- Job: keep two lithium backup cells in place against the inside of a steel connector panel on a robot's base, and keep their poles from touching metal.
- Cells: side by side, each at most 14.5 mm in diameter and 50.5 mm long, lying flat on the panel.
- Panel: two M5 studs 46 mm apart, on a line across the middle of both cells. They stand 11 mm proud and take locknuts 6.2 mm high.
- Wires: a 1.4 mm lead leaves each of the four poles, at the middle of the cell's end, and turns away from the panel. Each cell is bought with both its leads in one plug.
- Load: the cells' own weight, 19 g each, with the shaking of a working robot and of transport.
- Service: one cell at a time is changed by hand.
- Quantity: 400 a year.

The part must insulate, so I make it a plastic hood. At 400 a year a mould for so small a piece is hard to pay back, so it is sintered in PA12, which also needs no draft.

The room inside is 29.5 × 51 mm and 14.75 mm high. That leaves 0.5 mm over the largest cells in plan and 0.25 mm in height. The hood traps the cells without squeezing them, and a small cell can move slightly.

Walls and roof are 1.6 mm. Two ears, 12 mm wide and 4 mm thick, take the studs through 5.5 mm holes. With the 6.2 mm nut that makes 10.2 mm, inside the 11 mm of stud.

At each pole a 3 mm slot runs from the open rim up the end wall and into the roof. The lead leaves there. The slot is too narrow for a plug, and the cells come with their plug on. With even the last 3.6 mm of end wall left below the slot, the hood couldn't go over them, unless the plug were cut off and a new one fitted to live leads, which can short the cell. So the slot is open at the rim, and the leads slip in from there with their plug on.

CAD program (CadQuery, mm):

```python
"""Cell clamp. An insulating hood that holds the two cells against the panel."""

import cadquery as cq

CLEAR = {3: 3.4, 4: 4.5, 5: 5.5, 6: 6.6, 8: 9, 10: 11, 12: 13.5, 14: 15.5, 16: 18}

CELL = (14.5, 50.5)
CELL_PLAY = 0.5
CLAMP_WALL = 1.6
CLAMP_EAR = (12, 4)
CLAMP_SPAN = 46

(d, length), t = CELL, CLAMP_WALL
room, high = (2 * d + CELL_PLAY, length + CELL_PLAY), d + CELL_PLAY / 2

hood = (
    cq.Workplane("XY")
    .rect(room[0] + 2 * t, room[1] + 2 * t)
    .extrude(high + t)
    .edges("|Z")
    .fillet(t)
    .faces(">Z")
    .edges()
    .fillet(1)
)
ears = cq.Workplane("XY").slot2D(CLAMP_SPAN + CLAMP_EAR[0], CLAMP_EAR[0]).extrude(CLAMP_EAR[1])
cells = cq.Workplane("XY").rect(*room).extrude(high)
# slots open at the rim, for leads with their plug on
leads = cq.Workplane("XY").rarray(d, length, 2, 2).rect(3, 4 * t).extrude(2 * d)
screws = (
    cq.Workplane("XY")
    .pushPoints([(CLAMP_SPAN / 2, 0), (-CLAMP_SPAN / 2, 0)])
    .circle(CLEAR[5] / 2)
    .extrude(CLAMP_EAR[1])
)

result = hood.union(ears).cut(cells).cut(leads).cut(screws)
```
